- Drive-end bell of a sealed servo motor; it carries the whole motor, 27.7 kg, on the machine. Datum: its face on the housing, z toward the machine.
- Housing: register 145.14, 10.5 deep, sealed by an O-ring 142 x 1.5 on the bell's spigot; M6 threads at (±72.5, ±43.25); 3 mm dowel at (43.25, -77.5).
- Machine face at z = 57.2: pilot 130 j6 x 3.5, four M10 x 30 bolts on a 165 circle, tightened from behind with a ring spanner.
- Bearing 62 x 16 at z = 24 to 40, 1,130 N radially. A flat ring clamps it from inside, with four M5 x 16 screws at radius 37.5.
- A shaft circlip beside the bearing, 39 across, is fitted from the front.
- Seal 47 x 7 from z = 46.5; flinger 53 across, z = 54 to 57.
- Winding: up to radius 66.5 and z = 17; keep 2 mm of air.
- Two 1/16 NPT plugs at z = 30, y = ±81.5.
- 39 N m, 100 °C, hosed; 3,000 a year.

A thick bearing hub, a thin web and a heavy flange in one piece call for a casting. At 3,000 a year a gravity die in A356 is cheaper to pay back than a pressure die, and feeds the hub soundly.

The flange is 165 square and 15 thick at the bolt seats; elsewhere its back is left as cast, and it thickens from 16 at the corners to 18 at the root. Behind each mounting hole a pocket 20 long, open to the corner, gives a machined seat 25 across for washer and spanner.

Bearing seat, seal seat and pilot are all turned about one axis. The seat's shoulder is at 40 and the hub's face at 24.2, so the bearing stands 0.2 proud and the clamping ring nips it. A 43 mm throat lets the circlip through. The M5 threads are blind.

A 5 mm web with eight ribs joins hub and flange inside the pilot. The nose stops 1 mm behind the machine face. Four die jaws form the outside, with 2 degrees of draft on ribs and fins.

The part in FreeCAD (millimetres):

```python
"""Front bell. The drive end"""

import math
import FreeCAD as App
import Part
from FreeCAD import Vector

HALF = 81.5
RIB_IN, RIB_OUT = 36, 50.5
FINS, FIN_PITCH, FIN_T = 8, 8.1, 3.3
JAW_DRAFT = 2  # four die jaws draw a bell's ribs and fins sideways, so that these thicken toward their roots
EDGE_R = 0.8
TIE_X, TIE_Y = 72.5, 43.25
TIES = [(sx * TIE_X, sy * TIE_Y) for sx in (1, -1) for sy in (1, -1)]
TIE_HOLE = 6.6
TIE_HEAD_HOLE = 11
TIE_GRIP = 13
DOWEL_AT = (TIE_Y, -77.5)
DOWEL_HOLE_L = 7
DOWEL_SLIP_D = 3.3
GASKET_GAP = 1
COVER_T = 9
REAR_L = 76
HOUSING_L = 186
BODY_L = 329.2
Z_REAR = COVER_T + GASKET_GAP
Z_HOUSING = Z_REAR + REAR_L
Z_FRONT = Z_HOUSING + HOUSING_L
FRONT_L = BODY_L - Z_FRONT
FRONT_REGISTER_D = 145
REGISTER_GROWTH = 0.14  # the shrunk-in core opens both registers by this much; the housing is drawn as bored, and the spigots are turned to slide into it once it is opened
FRONT_FIT_D = FRONT_REGISTER_D + REGISTER_GROWTH
LEAD_IN = 0.8
SPIGOT_L, SPIGOT_PLAY = 10, 0.05  # each ends 0.5 short of the stack
GROOVE_DEEP = 1.15
GROOVE_W = 2.1
GROOVE_AT = 3.5
STOCK = 1  # on the bells' cast faces that are machined
INNER_DRAFT = 2
BELL_RIB_T = 3
FRONT_BARREL_R, FRONT_SCOOP_R, FRONT_ROOM_R = 75.5, 8, 69.5
FLANGE_W, FLANGE_T, FLANGE_CORNER_R, FLANGE_DRAFT = 165, 15, 24, 3
BOLT_CIRCLE, BOLT_HOLE = 165, 12
BOLT_SEAT_D, BOLT_POCKET_L, BOLT_POCKET_WALL = 25, 20, 3  # for M10 x 30 bolts with ISO 7089 washers, and a ring spanner
PILOT_D, PILOT_H, PILOT_IN_R = 130, 3.5, 60
FLANGE_Z = FRONT_L - FLANGE_T
FRONT_HUB_R, FRONT_FACED_R, NOSE_R, NOSE_FACED_R = 36, 44.5, 32, 34
NOSE_Z = FRONT_L - 1  # nose and ribs stay behind the shaft's shoulder
FRONT_HUB_Z, FRONT_SHOULDER_Z = 24.2, 40  # the bearing stands 0.2 proud, so that the retainer nips it
FRONT_WEB_Z, FRONT_WEB_T, FRONT_RIBS = 41, 5, 8
CLIP_ROOM_D, CLIP_ROOM_L, THROAT_D = 55, 4, 43
SEAL_D = 47
SEAL_W = 7
SEAL_Z = 46.5
FLINGER_ROOM_D = 55
RETAINER_SCREW_R = 37.5
RETAINER_SCREWS = 4
RETAINER_THREAD_L = 13
RETAINER_DRILL_L = 16
PLUG_D = 7.9
PLUG_Z = 30
PLUG_RIB_W = 14
HUB_EDGE = 0.5
FRONT_BEARING = (30, 62, 16, 40.3)
TAP_DRILL = {3: 2.5, 4: 3.3, 5: 4.2, 6: 5, 8: 6.8}
ORIGIN, Z_AXIS = Vector(0, 0, 0), Vector(0, 0, 1)


def polar(r, degrees):
    return r * math.cos(math.radians(degrees)), r * math.sin(math.radians(degrees))


def lean(depth, degrees=INNER_DRAFT):
    return depth * math.tan(math.radians(degrees))


def turned(shape, degrees):
    return shape.rotated(ORIGIN, Z_AXIS, degrees)


def polygon(*points, z=0.0):
    corners = [Vector(x, y, z) for x, y in points]
    return Part.makePolygon(corners + corners[:1])


def half_section(*corners):
    """The half section of a round piece from corners (r, z) or (r, z, fillet)."""
    points = [Vector(c[0], 0, c[1]) for c in corners]
    turns = []
    for i, corner in enumerate(corners):
        at = points[i]
        if len(corner) == 2:
            turns.append((at, None, at))
            continue
        radius = corner[2]
        back = (points[i - 1] - at).normalize()
        ahead = (points[(i + 1) % len(points)] - at).normalize()
        half = back.getAngle(ahead) / 2
        reach = radius / math.tan(half)
        middle = at + (back + ahead).normalize() * (radius / math.sin(half) - radius)
        turns.append((at + back * reach, middle, at + ahead * reach))
    edges = []
    for (start, middle, end), following in zip(turns, turns[1:] + turns[:1]):
        if middle is not None:
            edges.append(Part.Arc(start, middle, end).toShape())
        edges.append(Part.LineSegment(end, following[0]).toShape())
    return Part.Face(Part.Wire(edges))


def round_piece(*corners):
    return half_section(*corners).revolve(ORIGIN, Z_AXIS, 360)


def tapped_hole(thread, thread_l, drill_l, drill=None):
    """The room of a blind tapped hole, down from z = 0."""
    r = (drill or TAP_DRILL[thread]) / 2
    return round_piece((0, 0), (thread / 2, 0), (thread / 2, -thread_l), (r, -thread_l), (r, -drill_l), (0, -drill_l - 0.6 * r))


def blade(width, draft, height, tip=HALF):
    """A fin that points along x, of this width at its tip."""
    root = width / 2 + lean(tip / 2, draft)
    outline = polygon((tip / 2, -root), (tip, -width / 2), (tip, width / 2), (tip / 2, root))
    return Part.Face(outline).extrude(Vector(0, 0, height))


def body_section(z, height, draft, barrel_r, scoop_r):
    """A square with scooped corners; each side is sunk to the barrel between two ribs."""
    sides = (0, 90, 180, 270)
    centre = Vector(RIB_OUT + scoop_r, RIB_OUT + scoop_r, 0)
    touch, far = polar(scoop_r, -90 - draft), polar(HALF, -draft)
    end = touch[0] + far[0], touch[1] + far[1]
    a, b, c, d = [centre + Vector(x, y, 0) for x, y in (touch, end, end[::-1], touch[::-1])]
    middle = centre + Vector(*polar(scoop_r, 225), 0)
    scoop = Part.Face(Part.Wire([
        Part.LineSegment(a, b).toShape(),
        Part.LineSegment(b, c).toShape(),
        Part.LineSegment(c, d).toShape(),
        Part.Arc(d, middle, a).toShape(),
    ])).extrude(Vector(0, 0, height))

    body = Part.makeBox(2 * HALF, 2 * HALF, height, Vector(-HALF, -HALF, 0))
    sunk = blade(2 * RIB_IN, -draft, height, HALF + 1)
    body = body.cut([turned(sunk, side) for side in sides])
    # The barrel's seam lies in a corner, clear of the fins
    parts = [turned(Part.makeCylinder(barrel_r, height), 45)]
    fin = blade(FIN_T, draft, height)
    for side in sides:
        for i in range(FINS):
            parts.append(turned(fin.translated(Vector(0, (i - (FINS - 1) / 2) * FIN_PITCH, 0)), side))
        if side % 180:
            parts.append(turned(blade(PLUG_RIB_W, draft, height), side))
    body = body.multiFuse(parts).removeSplitter()
    body = body.cut([turned(scoop, side) for side in sides]).removeSplitter().Solids[0]
    body = body.makeFillet(EDGE_R, sharp_edges(body, height, barrel_r))
    return body.translated(Vector(0, 0, z))


def sharp_edges(body, height, barrel_r):
    """The upright edges at the tips and roots of ribs and fins."""
    edges = []
    for e in body.Edges:
        if e.BoundBox.ZLength > height / 2:
            x, y = e.CenterOfMass.x, e.CenterOfMass.y
            if max(abs(x), abs(y)) > HALF - 0.01 or abs(math.hypot(x, y) - barrel_r) < 0.01:
                edges.append(e)
    return edges


def spigot_section(bore_d, z, way):
    """What the lathe takes off round a spigot that stands on z and points along way."""
    r, far = (bore_d - SPIGOT_PLAY) / 2, 2 * HALF
    root = bore_d / 2 - GROOVE_DEEP
    a, b = GROOVE_AT - GROOVE_W / 2, GROOVE_AT + GROOVE_W / 2
    corners = [(far, 0), (r, 0), (r, a), (root, a), (root, b), (r, b), (r, SPIGOT_L - LEAD_IN), (r - LEAD_IN, SPIGOT_L), (r - 8, SPIGOT_L), (r - 8, SPIGOT_L + 2), (far, SPIGOT_L + 2)]
    return round_piece(*[(x, z + way * h) for x, h in corners])


def front_bell_casting():
    """As it leaves the gravity die: four jaws form the outside, and a core from each end the inside"""
    back, tip, face, top = -STOCK, -SPIGOT_L - STOCK, FRONT_L + STOCK, FRONT_L + PILOT_H + STOCK
    spigot, pilot, bore = FRONT_REGISTER_D / 2 + STOCK, PILOT_D / 2 + STOCK, FRONT_BEARING[1] / 2 - STOCK
    hub_z, shoulder, web_top, room = FRONT_HUB_Z - STOCK, FRONT_SHOULDER_Z - STOCK, FRONT_WEB_Z + FRONT_WEB_T, CLIP_ROOM_D / 2 - STOCK
    neck = body_section(back, FLANGE_Z - back, JAW_DRAFT, FRONT_BARREL_R, FRONT_SCOOP_R)
    corner_r = math.sqrt(2) * (FLANGE_W / 2 - FLANGE_CORNER_R) + FLANGE_CORNER_R + 1
    root_z = FLANGE_Z - STOCK - lean(corner_r - FRONT_ROOM_R, FLANGE_DRAFT)

    # Flange, whose back is a flat cone so that the jaws draw
    casting = Part.makeBox(FLANGE_W, FLANGE_W, face - root_z, Vector(-FLANGE_W / 2, -FLANGE_W / 2, root_z))
    casting = casting.makeFillet(FLANGE_CORNER_R, [e for e in casting.Edges if e.BoundBox.ZLength > 1])
    casting = casting.cut(round_piece((FRONT_ROOM_R, root_z), (corner_r, root_z), (corner_r, FLANGE_Z - STOCK)))
    casting = casting.fuse(neck)
    casting = casting.fuse(round_piece((0, back), (spigot + lean(SPIGOT_L), back), (spigot, tip), (0, tip)))
    casting = casting.fuse(round_piece((0, face), (pilot, face), (pilot - 0.2, top), (0, top))).removeSplitter()

    # Room for the end turns, round the bearing hub
    casting = casting.cut(round_piece(
        (0, tip), (FRONT_ROOM_R, tip), (FRONT_ROOM_R - lean(FRONT_WEB_Z - tip, 1.5), FRONT_WEB_Z, 2), (FRONT_HUB_R + 0.7, FRONT_WEB_Z, 2),
        (FRONT_HUB_R, hub_z, 1), (bore, hub_z), (bore - 0.7, shoulder), (room, shoulder), (room - 0.4, shoulder + CLIP_ROOM_L), (0, shoulder + CLIP_ROOM_L)))

    # Backing for the pockets of the mounting bolts
    backing, backing_z = (BOLT_CIRCLE - BOLT_SEAT_D) / 2 - BOLT_POCKET_WALL, FLANGE_Z - BOLT_POCKET_L - BOLT_POCKET_WALL
    pad = half_section((backing, backing_z, 1), (FRONT_ROOM_R, backing_z), (FRONT_ROOM_R, FRONT_WEB_Z + 1), (backing - lean(FRONT_WEB_Z - backing_z), FRONT_WEB_Z + 1)) \
        if False else half_section((backing, backing_z, 1), (FRONT_ROOM_R, backing_z), (FRONT_ROOM_R, FRONT_WEB_Z + 1), (backing - lean(FRONT_WEB_Z - backing_z), FRONT_WEB_Z + 1))
    pad = pad.translated(Vector(0, 2 - BOLT_SEAT_D, 0)).extrude(Vector(0, 2 * (BOLT_SEAT_D - 2), 0))
    casting = casting.multiFuse([turned(pad, 45 + 90 * k) for k in range(4)]).removeSplitter()

    # Ribbed recess inside the pilot; the nose is cast solid, to feed the hub
    casting = casting.cut(round_piece(
        (0, top), (0, NOSE_Z + STOCK), (NOSE_R - 0.7, NOSE_Z + STOCK, 0.8), (NOSE_R, web_top, 2), (PILOT_IN_R - 0.7, web_top, 2), (PILOT_IN_R, top)))
    middle, length, width = (NOSE_R + PILOT_IN_R) / 2, PILOT_IN_R - NOSE_R + 4, BELL_RIB_T + 1.4
    rib_h = NOSE_Z - web_top + 0.5
    outlines = []
    for h in (0, rib_h):
        x, y = length / 2 - lean(h, 3), width / 2 - lean(h, 3)
        outlines.append(polygon((middle - x, -y), (middle + x, -y), (middle + x, y), (middle - x, y), z=web_top - 1 + h))
    rib = Part.makeLoft(outlines, True, True)
    casting = casting.multiFuse([turned(rib, (k + 0.5) * 360 / FRONT_RIBS) for k in range(FRONT_RIBS)])
    bosses = [Part.makeCone(5.5, 6.3, FRONT_WEB_Z - hub_z + 1, Vector(*polar(RETAINER_SCREW_R, 45 + 90 * k), hub_z)) for k in range(RETAINER_SCREWS)]
    return casting.multiFuse(bosses).removeSplitter()


bore, shoulder, top, far = FRONT_BEARING[1] / 2, FRONT_SHOULDER_Z, FRONT_L + PILOT_H, 2 * HALF
pilot, seal, seal_top, hub_out = PILOT_D / 2, SEAL_D / 2, SEAL_Z + SEAL_W, FRONT_FACED_R
bell = front_bell_casting()
bell = bell.cut(spigot_section(FRONT_FIT_D, 0, -1))
bell = bell.cut(round_piece((far, FRONT_L), (pilot, FRONT_L), (pilot, top - LEAD_IN), (pilot - LEAD_IN, top), (0, top), (0, top + 2), (far, top + 2)))

# Bearing seat, room for the circlip, seal seat and flinger recess
bell = bell.cut(round_piece(
    (0, FRONT_HUB_Z - 2), (hub_out, FRONT_HUB_Z - 2), (hub_out, FRONT_HUB_Z), (bore + HUB_EDGE, FRONT_HUB_Z), (bore, FRONT_HUB_Z + HUB_EDGE), (bore, shoulder),
    (CLIP_ROOM_D / 2, shoulder), (CLIP_ROOM_D / 2, shoulder + CLIP_ROOM_L), (THROAT_D / 2, shoulder + CLIP_ROOM_L), (THROAT_D / 2, SEAL_Z),
    (seal, SEAL_Z), (seal, seal_top - LEAD_IN), (seal + LEAD_IN, seal_top), (FLINGER_ROOM_D / 2, seal_top), (FLINGER_ROOM_D / 2, NOSE_Z),
    (NOSE_FACED_R, NOSE_Z), (NOSE_FACED_R, top), (0, top)))

for k in range(4):
    bell = bell.cut(Part.makeCylinder(BOLT_HOLE / 2, FLANGE_T, Vector(*polar(BOLT_CIRCLE / 2, 45 + 90 * k), FLANGE_Z)))
for x, y in TIES:
    bell = bell.cut(Part.makeCylinder(TIE_HOLE / 2, FRONT_L, Vector(x, y, 0)))
    bell = bell.cut(Part.makeCylinder(TIE_HEAD_HOLE / 2, FRONT_L - TIE_GRIP, Vector(x, y, TIE_GRIP)))

# Behind each mounting hole a pocket, open to the corner, with a machined seat
seat_x, seat_r, seat_z = BOLT_CIRCLE / 2, BOLT_SEAT_D / 2, FLANGE_Z - BOLT_POCKET_L
pocket = Part.Face(Part.Wire([
    Part.Arc(Vector(seat_x, seat_r, seat_z), Vector(seat_x - seat_r, 0, seat_z), Vector(seat_x, -seat_r, seat_z)).toShape(),
    Part.makePolygon([Vector(seat_x, -seat_r, seat_z), Vector(seat_x + HALF, -seat_r, seat_z), Vector(seat_x + HALF, seat_r, seat_z), Vector(seat_x, seat_r, seat_z)]),
])).extrude(Vector(0, 0, BOLT_POCKET_L))
bell = bell.cut([turned(pocket, 45 + 90 * k) for k in range(4)])

screw_hole = tapped_hole(5, RETAINER_THREAD_L, RETAINER_DRILL_L).rotated(ORIGIN, Vector(1, 0, 0), 180)
bell = bell.cut([screw_hole.translated(Vector(*polar(RETAINER_SCREW_R, 45 + 90 * k), FRONT_HUB_Z)) for k in range(RETAINER_SCREWS)])
bell = bell.cut(Part.makeCylinder(DOWEL_SLIP_D / 2, DOWEL_HOLE_L, Vector(*DOWEL_AT, 0)))
for s in (1, -1):
    bell = bell.cut(Part.makeCylinder(PLUG_D / 2, HALF - FRONT_ROOM_R + 3, Vector(0, s * HALF, PLUG_Z), Vector(0, -s, 0)))

result = bell.removeSplitter()
Part.show(result)
```
